Design the removable rear cover of an oven's switchgear bay; 300 are needed a year. The casing is 890 wide and 642 high, with a 60 wide flange up each side to height 492 and M4 nuts in them at x ±415, heights 130 and 462, counted from the centreline, positive to the right as seen from the oven's front, and from the underside. These pass through the cover: a vent body of 42 (-310, 410), a G3/4 water inlet (225, 277), a 16 drain (250, 21) that shifts a little with heat, and a cable gland 30 across flats (-414, 50) that stays on the casing. The cover carries a 120 square cooling fan of 0.55 kg (320, 542; screws on a 105 square), an M5 earth stud (-372, 200), and a flue post with an 8 spigot (-260, 542), loaded with 12 N at 55 out. Fingers must not reach the fan, and warm air must get out.

A dry, lightly loaded cover suits 430 sheet, 1.2 thick, from laser and brake. It is 888 wide and lies flat on both casing flanges, held by four screws in 4.8 holes. Rims of 12 are folded inward along top and bottom. They are 766 long and the flanges leave 770, so they drop in with at least 2 to spare at each side and stop the sheet from drumming.

The vent and the water inlet each get a 46 hole, and the drain 22, which leaves it room for movement. The lower left corner, seen from the front, is notched round the cable gland, so the cover comes off without disconnecting the mains cable.

Over the fan, 21 slots of 24 x 7 in three rings keep fingers out. They open only about 33 cm², so the fan will pass less than its free flow; that needs a test. Twenty slots of 60 x 6 lower down ventilate the bay.

The part in FreeCAD (millimetres):

```python
"""Oven back cover."""

import math

import FreeCAD as App
import Part
from FreeCAD import Vector

WIDTH, DEPTH = 890, 660
SHEET = 1.2
REAR_FLANGE = 60
RIM = 12
COVER_SCREW_X, COVER_SCREW_Z = 415, 130
VENT_SLOT = (60, 6)
VENT_PITCH = (75, 14)
M4_CLEAR = 4.8
SPIGOT_D = 8
SPIGOT_HOLE = SPIGOT_D + 0.2
GROWTH = 2
FAN_Z = 277
GUARD_RINGS = (24, 38, 52)
SLOT_W = 7
DRAIN_X = 250
DRAIN_Z = 21
DRAIN_D = 16
VENT_D = 38
FLUE_X = -310
FLUE_EAR = 50
SPRAY_X = 225
DOOR_W = 888
RAIL_X = -64
RAIL_DROP = 100
GLAND = (-414, 50)
COOLER_X = 320
BLOWER_PITCH = 105
COVER_EARTH = (-372, 200)
OVEN_HEIGHT, OVEN_HEADER = 642, 150
DAMPER_Z = 410


def spread(pitch, count):
    return [pitch * (n - (count - 1) / 2) for n in range(count)]


def grid(x, z, pitch, counts):
    return [(x + dx, z + dz) for dx in spread(pitch[0], counts[0]) for dz in spread(pitch[1], counts[1])]


def box(size, centre):
    return Part.makeBox(*size, Vector(*centre) - Vector(*size) / 2)


def edges_along(shape, axis):
    return [e for e in shape.Edges if math.isclose(abs(e.tangentAt(e.FirstParameter).dot(axis)), 1)]


def round_rear(block, radius):
    """Round the top and bottom edges at the back of a block."""
    rear = block.BoundBox.Center.y
    edges = [e for e in edges_along(block, Vector(1, 0, 0)) if e.CenterOfMass.y > rear]
    return block.makeFillet(radius, edges)


def hole(x, z, diameter):
    return Part.makeCylinder(diameter / 2, SHEET, Vector(x, DEPTH, z), Vector(0, 1, 0))


def slot(x, z, length, width):
    r = width / 2
    h = length / 2 - r
    a, b = Vector(x - h, DEPTH, z + r), Vector(x + h, DEPTH, z + r)
    c, d = Vector(x + h, DEPTH, z - r), Vector(x - h, DEPTH, z - r)
    outline = [
        Part.LineSegment(a, b),
        Part.Arc(b, Vector(x + h + r, DEPTH, z), c),
        Part.LineSegment(c, d),
        Part.Arc(d, Vector(x - h - r, DEPTH, z), a),
    ]
    wire = Part.Wire([curve.toShape() for curve in outline])
    return Part.Face(wire).extrude(Vector(0, SHEET, 0))


def guard(x, z, rings, width=SLOT_W):
    """Rings of short slots that let air through, but no finger."""
    slots = []
    for r in rings:
        count = r // 5
        top = slot(x, z + r, 24, width)
        for n in range(count):
            slots.append(top.rotated(Vector(x, DEPTH, z), Vector(0, 1, 0), 90 + 360 * n / count))
    return slots


height, between = OVEN_HEIGHT - 4, WIDTH - 2 * REAR_FLANGE - 4
middle = OVEN_HEIGHT / 2
back = DEPTH + SHEET
cooler_z = OVEN_HEIGHT - RAIL_DROP

# Sheet with its top and bottom rims bent forward
inside = round_rear(
    box((between, RIM - SHEET, height - 2 * SHEET), (0, DEPTH - (RIM - SHEET) / 2, middle)),
    SHEET,
)
cover = round_rear(box((between, RIM, height), (0, back - RIM / 2, middle)), 2 * SHEET).cut(inside)

# Side wings
wings = box((DOOR_W, SHEET, height - 6 * SHEET), (0, DEPTH + SHEET / 2, middle))
cover = cover.fuse(wings).removeSplitter()

# Round holes and vent slots
cover_screws = [
    (x, z)
    for x in (-COVER_SCREW_X, COVER_SCREW_X)
    for z in (COVER_SCREW_Z, OVEN_HEIGHT - OVEN_HEADER - 30)
]
blower_screws = grid(COOLER_X, cooler_z, (BLOWER_PITCH, BLOWER_PITCH), (2, 2))
flue_post = (FLUE_X + FLUE_EAR, cooler_z)
openings = [hole(x, z, M4_CLEAR) for x, z in cover_screws + blower_screws]
openings.append(hole(*COVER_EARTH, 5))
openings += [hole(x, z, VENT_D + 8) for x, z in [(FLUE_X, DAMPER_Z), (SPRAY_X, FAN_Z)]]
openings.append(hole(*flue_post, SPIGOT_HOLE))
openings.append(hole(DRAIN_X, DRAIN_Z, DRAIN_D + 3 * GROWTH))
openings += [slot(x, z, *VENT_SLOT) for x, z in grid(RAIL_X, middle - 40, VENT_PITCH, (5, 4))]

# round the cable gland
gland_opening = box(
    (2 * (REAR_FLANGE - 4), SHEET, 2 * GLAND[1] + 25),
    (-WIDTH / 2, DEPTH + SHEET / 2, 25 / 2),
)
gland_opening = gland_opening.makeFillet(5, edges_along(gland_opening, Vector(0, 1, 0)))
openings.append(gland_opening)
openings += guard(COOLER_X, cooler_z, GUARD_RINGS)

result = cover.cut(openings)
Part.show(result)
```
